This tray keeps 100 microtubes (body 10.8 mm, cap 13 mm, 39 to 45 mm long) or 12.4 mm cryovials upright in a freezer box that must pass a 145 mm wide rack bay; 100,000 are needed a year. From the box's middle at bench level, its lid's rim lands 32.5 mm up, 142 mm square outside, and the inside of its skirt tapers 4° from 139 mm; the lid's 2.6 mm hinge pin lies 74.25 mm behind at that height, with 3 mm wide, 2.3 mm radius knuckles at 0, ±22, ±44 and ±55 mm, and its sprung latch barb, 25 mm wide, has its tip 72.9 mm in front and 29 mm up, 2.5 mm in from its leg, with a top face falling 20° inward. It bears 25 N from the lid and a pull at the pin of 100 N rearward and 13 N downward, stacks on a lid recessed 126 mm square by 0.8 mm, and sees −80 °C, bleach, ethanol and 121 °C steam.

PP takes the steam and cleaners, and injection moulding forms the whole grid in one piece at this volume.

- **Cells:** a 13.5 mm pitch keeps 13 mm caps apart. Dividers taper from 1.0 to 0.5 mm, leaving 12.5 mm at the floor for a vial. Dimples centre the tubes' tips.
- **Ejection:** 46 round posts on the crossings give ejector pins a face.
- **Lid seat:** a 4.5 mm lip stands inside the rim with 0.5 mm a side. Two front lugs, the catch and a rear ledge carry the 25 N.
- **Catch:** its nose reaches 2.0 mm over the barb, and its underside matches the 20° slope.
- **Hinge:** stiff hooks with a 2.8 mm bore, open below, take the 100 N. Four springy keepers reach 0.7 mm under the pin to hold it in. Windows above their barbs let the mould open without side cores.
- **Stacking:** a ridge 125 mm square and 0.7 mm high fits the recess without touching its floor.

The model, in CadQuery:

```python
"""Base."""

from math import atan2, cos, radians, sin, sqrt, tan
import cadquery as cq

WALL, RIB = 1.5, 1.2
DRAFT, LEAST_DRAFT = 1, 0.5
SEAT_Z = 32.5  # the lid's rim, the hinge axis and the main parting of both moulds
EDGE_R, ROOT_R = 0.8, 0.5
BASE_W, BASE_R = 138, 3.5  # at the seat
LIP_H = 4.5  # stands inside the lid's skirt with 0.5 a side, for the shrinkage of two mouldings
LIP_R = 0.3  # where it meets the rear ledge
LUG_X, LUG_W, LUG_H, LUG_OUT = 29, 13, 4, 3.5  # the skirt lands on the two front lugs
RIDGE_W, RIDGE_H = 125, 0.7  # stacks in the window of the box below
SCAR_D, SCAR_DEPTH = 4, 1.2  # the sprue is cut back into the floor, clear of the bench
CELLS, PITCH = 10, 13.5
DIVIDER_T, CREST_R, DIVIDER_R = 0.5, 0.2, 0.4  # at the top edge, which is rounded to lead the tube in; at the root
COLUMN_Z, ROW_Z = 29, 25  # tops of the dividers that run front to rear, and across
DIMPLE_D, DIMPLE_FLAT, DIMPLE_DEPTH = 6.5, 4, 0.7  # centres the tube's tip, so that it stands upright
POST_D = 3  # ejector posts on the crossings
FEW, MANY = (-4, -2, 2, 4), (-4, -2, -1, 0, 1, 2, 4)
POSTS = {-4: range(-4, 5), -3: (-4, 4), -2: MANY, -1: FEW, 0: MANY,
         1: FEW, 2: MANY, 4: (-4, -2, 0, 1, 2, 4)}  # column: rows, from the middle
LID_W = 142
LID_DRAFT = 4
WINDOW_R = 2
TAB_T = 1.8
TAB_Y = -77.2
BARB_Z = 29
BARB_DEPTH = 2.5
HOLD_SLOPE = 20
CATCH_W, NOSE_H, NOSE_PLAY, LATCH_PLAY = 22, 1, 0.5, 0.3
HINGE_L, HINGE_OFF = 122, 3.25  # the band along the rear seam; from the skirt to the axis
PIN_D = 2.6
BORE_D = 2.8
HOOK_H, HOOK_OUT, HOOK_LEG, HOOK_HEEL = 3, 2.5, 2.2, 2.1  # from the axis to the crown, the back, the foot and its heel
KNUCKLE_XS = (-55, -44, -22, 0, 22, 44, 55)  # closer near the lid's side walls, which bring the load
KNUCKLE_W, KNUCKLE_R = 3, 2.3
SIDE_PLAY, MIDDLE_PLAY = 0.5, 0.25  # only the middle knuckle locates the lid
KEEPERS, KEEPER_PITCH, KEEPER_L, KEEPER_TOP = 4, 22, 7, 1.5  # springy bars that run on from the hooks' backs
KEEPER_W, KEEPER_BARB = 3, 0.7  # their barbs reach so far under the pin


def rise(run, angle):
    return run * tan(radians(angle))


FLOOR_Z = RIDGE_H + WALL
LIP_Z = SEAT_Z + LIP_H
IN_WALL = BASE_W / 2 - WALL  # dividers and ledges end inside the base's wall
ROOM_W = CELLS * PITCH - DIVIDER_T + 2 * rise(LIP_Z - COLUMN_Z, LEAST_DRAFT)  # rim cells are as wide as the others
SKIRT_Y = -LID_W / 2
LEG_Y = TAB_Y + TAB_T  # inner face of the latch's leg
NOSE_Y = LEG_Y + NOSE_PLAY
NOSE_Z = BARB_Z + rise(BARB_DEPTH - NOSE_PLAY, HOLD_SLOPE) + LATCH_PLAY
HINGE_Y = LID_W / 2 + HINGE_OFF
KEEPER_XS = [KEEPER_PITCH * (k - (KEEPERS - 1) / 2) for k in range(KEEPERS)]
KEEPER_TIP = PIN_D / 2 - KEEPER_BARB
KEEPER_DROP = sqrt((BORE_D / 2) ** 2 - KEEPER_TIP ** 2)  # the barb's tip lies on the bore
HINGE = cq.Plane((0, HINGE_Y, SEAT_Z), xDir=(0, 1, 0), normal=(1, 0, 0))  # for sections about the hinge axis


def repeated(part, points):
    """Copies of a part, moved to each of the points."""
    shape = part.val()
    return cq.Workplane().pushPoints(points).eachpoint(lambda loc: shape.moved(loc), True)


def tapered(width, radius, start, end, angle, depth=None):
    """A block with round corners, square unless it has a depth, that narrows from the height start to the height end."""
    section = cq.Sketch().rect(width, depth or width).vertices().fillet(radius)
    return cq.Workplane("XY", origin=(0, 0, start)).placeSketch(section).extrude(end - start, taper=angle)


def base_room():
    dimple = cq.Solid.makeCone(DIMPLE_FLAT / 2, DIMPLE_D / 2, DIMPLE_DEPTH)
    dimples = (
        cq.Workplane("XY", origin=(0, 0, FLOOR_Z - DIMPLE_DEPTH))
        .rarray(PITCH, PITCH, CELLS, CELLS)
        .eachpoint(lambda loc: dimple.moved(loc), True)
    )
    return (
        tapered(ROOM_W, BASE_R - WALL, LIP_Z, FLOOR_Z, LEAST_DRAFT)
        .faces("<Z").edges().fillet(DIVIDER_R)
        .union(dimples)
    )


def dividers(plane, top):
    """One set of tapered dividers, from wall to wall, rounded into the floor."""
    crest = DIVIDER_T / 2
    root = crest + rise(top - FLOOR_Z, LEAST_DRAFT)
    side, under = POST_D / 2, FLOOR_Z - WALL / 2
    section = (
        cq.Sketch()
        .polygon([(-side, under), (side, under), (side, FLOOR_Z), (root, FLOOR_Z), (crest, top),
                  (-crest, top), (-root, FLOOR_Z), (-side, FLOOR_Z), (-side, under)])
        .vertices(cq.selectors.BoxSelector((-side / 2, FLOOR_Z - 0.1, -1), (side / 2, FLOOR_Z + 0.1, 1)))
        .fillet(DIVIDER_R)
        .reset()
        .vertices(">Y")
        .fillet(CREST_R)
        .reset()
    )
    wall = cq.Workplane(plane).placeSketch(section).extrude(IN_WALL, both=True)
    return repeated(wall, [wall.plane.xDir * (PITCH * (k - CELLS / 2)) for k in range(1, CELLS)])


def front_lug():
    """A ledge, cored from below, that reaches back into the front wall."""
    behind = cq.Workplane("XY", origin=(0, WALL / 2, SEAT_Z)).box(
        2 * LUG_W, 2 * LUG_OUT, 3 * LUG_H, centered=(True, False, True))
    return (
        tapered(LUG_W, EDGE_R, SEAT_Z, SEAT_Z - LUG_H, DRAFT, depth=2 * LUG_OUT)
        .cut(tapered(LUG_W - 2 * RIB, ROOT_R, SEAT_Z - LUG_H, SEAT_Z - WALL, DRAFT, depth=2 * (LUG_OUT - RIB)))
        .cut(behind)
    )


def catch():
    """The ledge that the barb hooks under: a sloping shelf on three ribs."""
    heel_z = NOSE_Z - rise(WALL, HOLD_SLOPE)
    heel, foot = (NOSE_Y + WALL, heel_z), (-IN_WALL, heel_z)
    pocket_w = (CATCH_W - 3 * RIB) / 2

    def shelf(points, low_w, high_w, high_z):
        """A section in YZ, with drafted ends."""
        ends = (
            cq.Workplane("XZ")
            .polyline([(-low_w / 2, heel_z), (low_w / 2, heel_z), (high_w / 2, high_z), (-high_w / 2, high_z)])
            .close()
            .extrude(LID_W)
        )
        return cq.Workplane("YZ").polyline(points).close().extrude(CATCH_W, both=True).intersect(ends)

    pocket = shelf(
        [(-IN_WALL, SEAT_Z - WALL), (SKIRT_Y + WALL / 2, SEAT_Z - WALL), heel, foot],
        pocket_w, pocket_w - 2 * rise(SEAT_Z - WALL - heel_z, DRAFT), SEAT_Z - WALL)
    ledge = shelf(
        [(-IN_WALL, SEAT_Z), (SKIRT_Y, SEAT_Z), (NOSE_Y, NOSE_Z + NOSE_H), (NOSE_Y, NOSE_Z), heel, foot],
        CATCH_W - 2 * rise(SEAT_Z - heel_z, DRAFT), CATCH_W, SEAT_Z)
    pocket_x = (pocket_w + RIB) / 2
    return ledge.cut(repeated(pocket, [(-pocket_x, 0), (pocket_x, 0)]))


def hook_row():
    """The rear ledge and the outside of its hooks, with a gap for each knuckle and a window over each keeper's barb."""
    wall, lip, front = IN_WALL - HINGE_Y, BASE_W / 2 - HINGE_Y, -KNUCKLE_R - SIDE_PLAY
    row = (
        cq.Workplane(HINGE)
        .workplane(offset=-HINGE_L / 2)
        .moveTo(HOOK_OUT, 0)
        .ellipseArc(HOOK_OUT, HOOK_H, 0, 180)
        .lineTo(lip, 0)
        .lineTo(lip - rise(WALL, LID_DRAFT), WALL)
        .lineTo(wall, WALL)
        .lineTo(wall, -HOOK_LEG)
        .lineTo(HOOK_HEEL, -HOOK_LEG)
        .close()
        .extrude(HINGE_L)
        .edges(cq.selectors.NearestToPointSelector((0, BASE_W / 2, SEAT_Z)))
        .fillet(LIP_R)
    )
    for x in KNUCKLE_XS:
        width = KNUCKLE_W + 2 * (SIDE_PLAY if x else MIDDLE_PLAY)
        for end in (SEAT_Z + HINGE_OFF, SEAT_Z - HINGE_OFF):
            gap = tapered(width, ROOT_R, SEAT_Z, end, -DRAFT, depth=2 * (HINGE_OFF - front))
            row = row.cut(gap.translate((x, HINGE_Y + HINGE_OFF, 0)))
    window = tapered(KEEPER_L, ROOT_R, SEAT_Z, SEAT_Z + HINGE_OFF, -LID_DRAFT, depth=2 * HOOK_OUT)
    window_top = tapered(KEEPER_L + 2 * rise(KEEPER_TOP, LID_DRAFT), ROOT_R, SEAT_Z + KEEPER_TOP, SEAT_Z + HINGE_OFF,
                         -LID_DRAFT, depth=4 * HOOK_OUT)
    places = [(x, HINGE_Y + BORE_D / 2 - HOOK_OUT) for x in KEEPER_XS]
    return row.cut(repeated(window, places)).cut(repeated(window_top, places))


def hook_slot():
    """The hooks' bore, open below without a throat. It stops short of the row's ends, which brace the end hooks."""
    bore_r = BORE_D / 2
    foot = bore_r + rise(HOOK_LEG, DRAFT)
    return (
        cq.Workplane(HINGE)
        .moveTo(bore_r, 0)
        .threePointArc((0, bore_r), (-bore_r, 0))
        .lineTo(-foot, -HOOK_LEG)
        .lineTo(foot, -HOOK_LEG)
        .close()
        .extrude(HINGE_L / 2 - RIB, both=True)
    )


def hinge_ledge():
    """Stiff hooks take the hinge's load. The keepers' barbs, cored through their windows, only keep the pin in."""
    bore_r = BORE_D / 2
    middle = atan2(KEEPER_DROP, KEEPER_TIP) / 2
    barb = (
        cq.Workplane(HINGE)
        .moveTo(KEEPER_TIP, -KEEPER_DROP)
        .lineTo(bore_r + rise(HOOK_LEG, DRAFT), -HOOK_LEG)
        .lineTo(HOOK_HEEL, 0)
        .lineTo(bore_r, 0)
        .threePointArc((bore_r * cos(middle), -bore_r * sin(middle)), (KEEPER_TIP, -KEEPER_DROP))
        .close()
        .extrude(KEEPER_W / 2, both=True)
    )
    return hook_row().cut(hook_slot()).union(repeated(barb, [(x, 0) for x in KEEPER_XS]))


# Tray, with a lip above the seat
base = (
    tapered(BASE_W, BASE_R, SEAT_Z, RIDGE_H, DRAFT)
    .faces("<Z").edges().fillet(EDGE_R)
    .union(tapered(BASE_W, BASE_R, SEAT_Z, LIP_Z, LID_DRAFT))
    .cut(base_room())
)

# Grid
high = COLUMN_Z - FLOOR_Z
post = cq.Workplane(obj=cq.Solid.makeCone(POST_D / 2 + rise(high, LEAST_DRAFT), POST_D / 2, high))
base = (
    base
    .union(dividers("XZ", COLUMN_Z))
    .union(dividers("YZ", ROW_Z))
    .union(repeated(post, [(column * PITCH, row * PITCH, FLOOR_Z) for column, rows in POSTS.items() for row in rows]))
)

# Front lugs, catch and hinge
base = (
    base
    .union(repeated(front_lug(), [(-LUG_X, -BASE_W / 2), (LUG_X, -BASE_W / 2)]))
    .union(catch())
    .union(hinge_ledge())
    .edges(cq.selectors.NearestToPointSelector((0, BASE_W / 2, SEAT_Z - HOOK_LEG)))
    .fillet(EDGE_R)
)

# Stacking ridge and the sprue's scar
ridge = tapered(RIDGE_W, WINDOW_R, 0, RIDGE_H, 0).cut(tapered(RIDGE_W - 2 * RIB, WINDOW_R - RIB, 0, RIDGE_H, 0))
scar = cq.Workplane(obj=cq.Solid.makeCone(SCAR_D / 2, 0, SCAR_DEPTH)).translate((0, 0, RIDGE_H))
base = base.union(ridge).cut(scar)

result = base
```
